This part closes the front of a servo motor, bolts it to the machine and holds its front bearing; sizes are in mm behind the mounting face, with y up. The machine takes a 95 j6 pilot, 3 high, and four M8 screws on a 115 circle at 45°; the 20 shaft carries a 47 x 14 bearing from 16 to 30, with a 2.2 spring and 0.5 shim ahead of it, and a 35 x 7 seal that must come out forwards; the stator housing meets it at 10 with a 95 js6 spigot, 5 long, which carries an O-ring of 1.5 cord that seals in this part, a 3 dowel standing out 4 at (-23, 45.5), and four M4 screws from the front at (28.5, 45) and its quarter turns. Potted coils begin at 27.5 with a 56 mouth, the bearing load is 400 N radial, peak torque is 6.5 N m, the machine is hosed down, and 4,000 are needed a year.

The flange must hold pilot, seal, bearing and stator on one axis. At 4,000 a year a die-casting in A380 pays, with its seats, joint faces and holes machined. The stator's socket and the bearing seat are turned in one chucking. Pilot and seal seat follow with the part held in that socket, so all four run true.

The web is 3.2 mm thick, and eight ribs tie it to the bearing hub, which carries the 400 N. The hub is about 54 mm across and ends at 30 mm, so it fits inside the coils' 56 mm mouth. The seal's 35 mm seat opens to the front and ends on a shoulder at 12 mm. Behind that shoulder lie shim, spring and bearing.

The M4 heads sit in pockets 6 mm deep, so they stay 2 mm below the mounting face. The dowel's hole is 3.2 mm: the spigot centres the joint, and the dowel only sets the angle.

The part in FreeCAD (millimetres):

```python
"""Front flange."""

import math
import FreeCAD as App
import Part
from FreeCAD import Vector

FRAME = 100
FLANGE_T = 10
STOCK = 0.5  # on cast faces that are machined
PARTING_STOCK = 0.8  # on the face that carries the gate
NOSE_R = 0.4  # inside corners of turned faces
SOCKET_D, SOCKET_L = 95, 5.3
DOWEL_D = 3
DOWEL_SOCKET_L = 4.5
DOWEL_XY = (-23, 45.5)
JOINT_DOWEL_HOLE = DOWEL_D + 0.2  # beside a spigot, a dowel only clocks the joint
PILOT_D, PILOT_H = 95, 3
BOLT_CIRCLE, BOLT_HOLE = 115, 9
FLANGE_CORNER_R = 8
FLANGE_DRAFT = 1.5  # the sides lean for the die
DISH_D, LEDGE_D, LEDGE_AT, DISH_AT = 83, 80, -0.5, 1.8
BOSS_D, BOSS_AT = 43, 1.2
SEAL_OD, SEAL_W, SEAL_AT = 35, 7, 5  # the recess round the shaft is the H8 seat of a DIN 3760 seal, which is changed from the front
TIE_XY, TIE_HOLE, TIE_POCKET, TIE_SEAT_AT = (28.5, 45), 4.5, 8.6, 6
SEAL_LIP_D, SEAL_LIP_AT, SEAL_LIP_T = 30, SEAL_AT + SEAL_W, 1.3
SHIM_T, SPRING_SEAT_AT = 0.5, SEAL_LIP_AT + SEAL_LIP_T
WAVE_H = 2.2
WAVE_AT = SPRING_SEAT_AT + SHIM_T
FRONT_OD = 47
FRONT_W = 14
FRONT_BEARING_AT = WAVE_AT + WAVE_H
FRONT_HUB_D, FRONT_HUB_END_AT, FLANGE_WEB_AT = 54, FRONT_BEARING_AT + FRONT_W, 5
SEAL_BOSS_D, HUB_CORING_AT = 39.5, 7  # a groove round the seal's boss thins the hub's root
RIBS, RIB_T, RIB_TOP_AT, RIB_REACH = 8, 2.4, 22, 33.5
CORING_XY, CORING_D, CORING_L = (-28.8, 43.4), 6, 7  # pockets under the stator housing thin the flange's corners
STACK_AT = 35
HOUSING_FRONT_BORE = 88
H6 = 0.01  # the mean oversize of a bearing's seat in its housing

ORIGIN, Z = Vector(0, 0, 0), Vector(0, 0, 1)


def polar(radius, angle):
    return radius * math.cos(math.radians(angle)), radius * math.sin(math.radians(angle))


def ring_of(circle, count, first=0):
    return [polar(circle / 2, first + k * 360 / count) for k in range(count)]


def quarters(x, y):
    """A place near the top side, and its like on the three other sides."""
    return [(x, y), (-y, x), (-x, -y), (y, -x)]


def slope(length, angle):
    return length * math.tan(math.radians(angle))


TIE_PLACES = quarters(*TIE_XY)
CORING_PLACES = quarters(*CORING_XY)
BOLT_PLACES = ring_of(BOLT_CIRCLE, 4, 45)


def outline(corners):
    """A closed wire in XY through corners (u, v[, radius])."""
    points = [Vector(c[0], c[1], 0) for c in corners]
    bends = []
    for i, corner in enumerate(corners):
        p = points[i]
        if len(corner) < 3:
            bends.append((p, None, p))
            continue
        radius = corner[2]
        a = (points[i - 1] - p).normalize()
        b = (points[(i + 1) % len(points)] - p).normalize()
        half = a.getAngle(b) / 2
        reach = radius / math.tan(half)
        middle = p + (a + b).normalize() * (radius / math.sin(half) - radius)
        bends.append((p + a * reach, middle, p + b * reach))
    edges = []
    for i, (start, middle, end) in enumerate(bends):
        edges.append(Part.LineSegment(bends[i - 1][2], start).toShape())
        if middle is not None:
            edges.append(Part.Arc(start, middle, end).toShape())
    return Part.Wire(edges)


def half_section(*corners):
    """A face in XZ through corners (diameter, z[, radius])."""
    wire = outline([(d / 2, *rest) for d, *rest in corners])
    return Part.Face(wire.rotated(ORIGIN, Vector(1, 0, 0), 90))


def turned(*corners):
    return half_section(*corners).revolve(ORIGIN, Z, 360)


def drilled(d, depth, point=118):
    """A blind hole down from z = 0, with the drill's point."""
    return turned((0, 0), (d, 0), (d, -depth), (0, -depth - slope(d / 2, 90 - point / 2)))


def core_pin(d, length, draft, place, way=1):
    """A taper that stands on a place with its wide end."""
    return Part.makeCone(d / 2, d / 2 - slope(length, draft), length, place, Vector(0, 0, way))


def tongue(length, width, height, draft):
    """A tapered bar on z = 0 along -x, with a round end about the z axis."""
    low, high = width / 2, width / 2 - slope(height, draft)
    end = Part.makeCone(low, high, height, ORIGIN, Z, 180).rotated(ORIGIN, Z, -90)
    section = Part.Face(Part.makePolygon([
        Vector(0, -low, 0), Vector(0, low, 0), Vector(0, high, height), Vector(0, -high, height), Vector(0, -low, 0)]))
    return section.extrude(Vector(-length, 0, 0)).fuse(end).removeSplitter()


def rounded_square(side, radius, z):
    h = side / 2
    return outline([(h, h, radius), (-h, h, radius), (-h, -h, radius), (h, -h, radius)]).translated(Vector(0, 0, z))


def socket_cut(face, way):
    """The turned outline of a socket that goes into a face, with the O-ring's lead-in."""
    floor = face + way * SOCKET_L
    return [(SOCKET_D + 0.8, face), (SOCKET_D, face + way * 0.8), (SOCKET_D, floor, NOSE_R), (SOCKET_D - 4, floor)]


def waste(cut, z):
    """What a turned outline takes off: all between it and the plane at z."""
    return turned((cut[0][0], z), *cut, (cut[-1][0], z))


FLANGE_PILOT_CUT = [(DISH_D - 2, -PILOT_H), (PILOT_D - 1, -PILOT_H), (PILOT_D, 0.5 - PILOT_H), (PILOT_D, 0, NOSE_R), (1.4 * FRAME, 0)]
FLANGE_DISH_CUT = [(DISH_D + 0.8, -PILOT_H), (DISH_D, 0.4 - PILOT_H), (DISH_D, LEDGE_AT, NOSE_R), (LEDGE_D - 2, LEDGE_AT)]
FLANGE_BOSS_CUT = [(BOSS_D + 2, BOSS_AT), (SEAL_OD + 0.5, BOSS_AT), (SEAL_OD, BOSS_AT + 0.8), (SEAL_OD, SEAL_LIP_AT, NOSE_R), (SEAL_LIP_D - 2, SEAL_LIP_AT)]
FLANGE_SOCKET_CUT = [(1.4 * FRAME, FLANGE_T), *socket_cut(FLANGE_T, -1)]
FLANGE_HUB_CUT = [
    (FRONT_HUB_D + 1, FRONT_HUB_END_AT), (FRONT_OD + 1, FRONT_HUB_END_AT), (FRONT_OD + H6, FRONT_HUB_END_AT - 0.5), (FRONT_OD + H6, SPRING_SEAT_AT, 0.2),
    (SEAL_LIP_D, SPRING_SEAT_AT), (SEAL_LIP_D, SEAL_LIP_AT - 1),
]


def cast_front_flange():
    back, front, hub_end = FLANGE_T + PARTING_STOCK, -PILOT_H - STOCK, FRONT_HUB_END_AT + STOCK
    dip, seat_at = FLANGE_T - SOCKET_L - 0.4, SPRING_SEAT_AT + STOCK
    lean = slope(back + STOCK, FLANGE_DRAFT)
    casting = Part.makeLoft([
        rounded_square(FRAME, FLANGE_CORNER_R, back),
        rounded_square(FRAME - 2 * lean, FLANGE_CORNER_R - lean, -STOCK)], True, True)
    casting = casting.fuse(turned(
        (0, 0), (PILOT_D + 3, 0), (PILOT_D + 3, -STOCK), (PILOT_D + 1.3, -STOCK, 0.6), (PILOT_D + 1, front), (0, front))).removeSplitter()
    casting = casting.cut(turned(  # the dish
        (0, front), (DISH_D - 0.8, front), (DISH_D - 1.2, LEDGE_AT - STOCK), (LEDGE_D - 0.1, LEDGE_AT - STOCK), (LEDGE_D - 1, DISH_AT, 2),
        (BOSS_D + 1, DISH_AT), (BOSS_D - 1, BOSS_AT - STOCK), (0, BOSS_AT - STOCK)))
    casting = casting.cut(turned(  # the web's back, which dips to clear the housing's spigot
        (0, back), (SOCKET_D - 0.8, back), (SOCKET_D - 1.6, dip, 1), (HOUSING_FRONT_BORE - 2, dip), (HOUSING_FRONT_BORE - 5, FLANGE_WEB_AT), (0, FLANGE_WEB_AT)))
    casting = casting.fuse(turned(  # the bearing hub
        (0, DISH_AT + 1), (FRONT_HUB_D + 8, DISH_AT + 1), (FRONT_HUB_D + 8, FLANGE_WEB_AT), (FRONT_HUB_D + 0.8, FLANGE_WEB_AT, 2),
        (FRONT_HUB_D - 0.6, hub_end), (0, hub_end))).removeSplitter()

    rib_w = RIB_T + 0.6
    rib = tongue(RIB_REACH - FRONT_OD / 2 - rib_w, rib_w, RIB_TOP_AT - DISH_AT - 1, 2)
    rib = rib.translated(Vector(RIB_REACH - rib_w / 2, 0, DISH_AT + 1))
    knee = Vector(RIB_REACH, -5, FLANGE_WEB_AT + 2)  # from here the rib's back slopes up to the hub
    above = Part.Face(Part.makePolygon([
        knee + Vector(4, 0, -6), knee + Vector(4, 0, 18), knee + Vector(-12, 0, 18), knee + Vector(4, 0, -6)]))
    rib = rib.cut(above.extrude(Vector(0, 10, 0)))
    ribs = [rib.rotated(ORIGIN, Z, k * 360 / RIBS) for k in range(RIBS)]
    ribbed = casting.multiFuse(ribs)

    # the ribs' roots: edges that lie both on a rib and on the body under it
    all_ribs = Part.makeCompound(ribs)
    roots = []
    for e in ribbed.Edges:
        middle = Part.Vertex(e.valueAt((e.FirstParameter + e.LastParameter) / 2))
        if all_ribs.distToShape(middle)[0] < 1e-3 and casting.distToShape(middle)[0] < 1e-3:
            roots.append(e)
    casting = ribbed.makeFillet(0.8, roots)

    casting = casting.cut(turned(
        (0, hub_end), (FRONT_OD - 0.5, hub_end), (FRONT_OD - 2.2, HUB_CORING_AT, 0.9), (SEAL_BOSS_D + 0.8, HUB_CORING_AT, 0.9), (SEAL_BOSS_D, seat_at),
        (SEAL_LIP_D - 0.7, seat_at), (SEAL_LIP_D - 1.1, SEAL_LIP_AT - STOCK), (SEAL_OD - 1.6, SEAL_LIP_AT - STOCK, 1), (SEAL_OD - 0.5, 0), (0, 0)))
    for x, y in CORING_PLACES:
        casting = casting.cut(core_pin(CORING_D, CORING_L, 3, Vector(x, y, back), -1))
    for x, y in BOLT_PLACES:
        casting = casting.cut(core_pin(BOLT_HOLE - 0.4, back + STOCK, 2.5, Vector(x, y, -STOCK)))
    # for a tie screw's head, open to the side
    pocket = tongue(TIE_POCKET, TIE_POCKET + 0.7, TIE_SEAT_AT + STOCK, 3).rotated(ORIGIN, Z, -90)
    pocket = pocket.translated(Vector(TIE_XY[0], TIE_XY[1], -STOCK))
    for k in range(4):
        casting = casting.cut(pocket.rotated(ORIGIN, Z, k * 90))
    return casting


flange = cast_front_flange()
for cut in (FLANGE_PILOT_CUT, FLANGE_DISH_CUT, FLANGE_BOSS_CUT):
    flange = flange.cut(waste(cut, -2 * PILOT_H))
for cut in (FLANGE_SOCKET_CUT, [*FLANGE_HUB_CUT, (0, 0)]):
    flange = flange.cut(waste(cut, STACK_AT))
for x, y in BOLT_PLACES:
    flange = flange.cut(Part.makeCylinder(BOLT_HOLE / 2, FLANGE_T, Vector(x, y, 0)))
for x, y in TIE_PLACES:
    flange = flange.cut(Part.makeCylinder(TIE_HOLE / 2, FLANGE_T, Vector(x, y, 0)))
flange = flange.cut(drilled(JOINT_DOWEL_HOLE, DOWEL_SOCKET_L).translated(Vector(*DOWEL_XY, FLANGE_T)))

result = flange
Part.show(result)
```
